This plate closes a tank manway and carries a slewing jet mast, which tips it with 890 Nm. Datum: centre; angles anticlockwise from above.

Below: gasketed flange, 600 bore, 762 outside, twenty M16 bolts on a 699 circle from 9°. In the middle it locates a bearing of 346 and a spigot of 345.95. A ring below and a housing above, about 384 across, clamp it with seventeen M6 bolts on a 370 circle, every 20° except 0°. Its thickness must hold within 0.1.

On top, as angle: distance out, distance to each side:
- handles, M6 from below, 90° and 270°: 312, 60
- inlet, M8, 162°: 310, 23
- air panel, M5, 126°: 318, 44
- box, M5, 198°: 308, 59

Also M6 from below at radius 203, ±12.5°; M16 x 1.5 lamps at radius 279, 50° and 230°; M6 earth at radius 322, 144°. Wet, outdoors. Ten a year.

A flat plate does all of this, so the cover is laser-cut from 6061-T6 precision plate, then bored, drilled and tapped. Precision plate holds the 0.1 without machining the faces.

It is 8 thick. The tipping moment gives at most 890,000 / (π × 192²) = 7.7 N/mm round the housing. Across the 108 mm to the neck, held at both edges, that bends the plate to about 39 MPa.

The bore is 346.05 with a lead-in, so it centres both bearing and spigot. The handle screws are countersunk from below, because the gasket lies against their heads. The M5, M6 and M8 threads run right through for full grip; they all lie outside the 600 bore, where the gasket covers them. The rim has a 0.5 chamfer on both sides for the hands that carry it. An open hole inside the 600 bore but outside the ring and the housing would let spray and vapour out of the tank, so the plate has none there but the two lamp threads, which the lamps fill. The two M6 holes at radius 203 lie under a lobe of the housing, whose screws fill them.

The model, in FreeCAD:

```python
"""Cover. The origin is on its axis, 8 below its underside, with z up."""

import math
import FreeCAD as App
import Part
from FreeCAD import Vector

Z = Vector(0, 0, 1)
DOWN = Vector(0, 0, -1)


def polar(radius, angle, z=0):
    return Vector(radius * math.cos(math.radians(angle)), radius * math.sin(math.radians(angle)), z)


def lifted(points, z):
    return [Vector(p.x, p.y, z) for p in points]


def on_cover(radius, angle):
    """The placement of a fitting on the cover's top, turned to its angle."""
    return App.Placement(polar(radius, angle, COVER_TOP), App.Rotation(Z, angle))


LEAD_IN = 0.5
PILOT_PLAY = 0.05
CLEAR = {3: 3.4, 4: 4.5, 5: 5.5, 6: 6.6, 8: 9, 10: 11, 16: 17.5}
FLAT_HEAD = 2.24
COVER_D = 762
COVER_CIRCLE = 699
COVER_Z, COVER_T = 8, 8  # precision plate, within 0.1: it sets the grip on the slew bearing
COVER_EDGE = 0.5  # the rim's chamfer, on both sides
COVER_TOP = COVER_Z + COVER_T
COVER_HOLES = [polar(COVER_CIRCLE / 2, 9 + 18 * k) for k in range(20)]
LAMP_THREAD = 16
LAMP_R = 279
LAMP_ANGLES = (50, 230)
LAMPS = [polar(LAMP_R, a, COVER_TOP) for a in LAMP_ANGLES]
EARTH_ANGLE = 144
EARTH = polar(322, EARTH_ANGLE, COVER_TOP)
HANDLE_R = 312
HANDLE_ANGLES = (90, 270)
HANDLE_SPAN = 120
HANDLE_FEET = [Vector(0, s * HANDLE_SPAN / 2, 0) for s in (-1, 1)]
BOLT_CIRCLE = 370
RING_BOLTS = [polar(BOLT_CIRCLE / 2, 20 * k) for k in range(1, 18)]
DRIVE_SCREWS = [polar(203, a) for a in (-12.5, 12.5)]
RACE_OD = 346
INLET_R = 322
INLET_ANGLE = 162
INLET_SCREWS = [Vector(-12, y, 0) for y in (-23, 23)]
PANEL_R = 306
PANEL_ANGLE = 126
UNION_PITCH = 22
PANEL_SCREWS = [Vector(12, k * UNION_PITCH, 0) for k in (-2, 2)]
BOX_R = 284
BOX_ANGLE = 198
BOX_EARS = [Vector(24, y, 0) for y in (-59, 59)]
PANEL_ON_COVER, BOX_ON_COVER, INLET_ON_COVER = (on_cover(r, a) for r, a in ((PANEL_R, PANEL_ANGLE), (BOX_R, BOX_ANGLE), (INLET_R, INLET_ANGLE)))
HANDLES_ON_COVER = [on_cover(HANDLE_R, a) for a in HANDLE_ANGLES]
COVER_TAPS = [PANEL_ON_COVER.multVec(p) for p in PANEL_SCREWS] + [BOX_ON_COVER.multVec(p) for p in BOX_EARS]
INLET_TAPS = [INLET_ON_COVER.multVec(p) for p in INLET_SCREWS]
HANDLE_SCREWS = [handle.multVec(p) for handle in HANDLES_ON_COVER for p in HANDLE_FEET]


def hole(point, d, depth, way=DOWN):
    """A bore from its mouth at the point, along the way it is drilled."""
    return Part.makeCylinder(d / 2, depth, point, way)


def countersink(point, d, mouth, way=DOWN):
    return Part.makeCone(mouth / 2, d / 2, (mouth - d) / 2, point, way)


def seat(point, d, depth):
    """A fitting bore with its lead-in."""
    return hole(point, d, depth).fuse(countersink(point, d, d + 2 * LEAD_IN))


def flat_head_hole(point, d, depth, way=DOWN):
    return hole(point, CLEAR[d], depth, way).fuse(countersink(point, CLEAR[d], FLAT_HEAD * d, way))


part = Part.makeCylinder(COVER_D / 2, COVER_T, Vector(0, 0, COVER_Z))
part = part.makeChamfer(COVER_EDGE, [e for e in part.Edges if isinstance(e.Curve, Part.Circle)])
part = part.cut(seat(Vector(0, 0, COVER_TOP), RACE_OD + PILOT_PLAY, COVER_T))

holes = []
for points, d in ((COVER_HOLES, CLEAR[16]), (RING_BOLTS, CLEAR[6]), (LAMPS, LAMP_THREAD), (COVER_TAPS, 5), ([EARTH], 6), (INLET_TAPS, 8)):
    holes += [hole(p, d, COVER_T) for p in lifted(points, COVER_TOP)]
holes += [flat_head_hole(p, 6, COVER_T, Z) for p in lifted(DRIVE_SCREWS + HANDLE_SCREWS, COVER_Z)]

result = part.cut(holes)
Part.show(result)
```
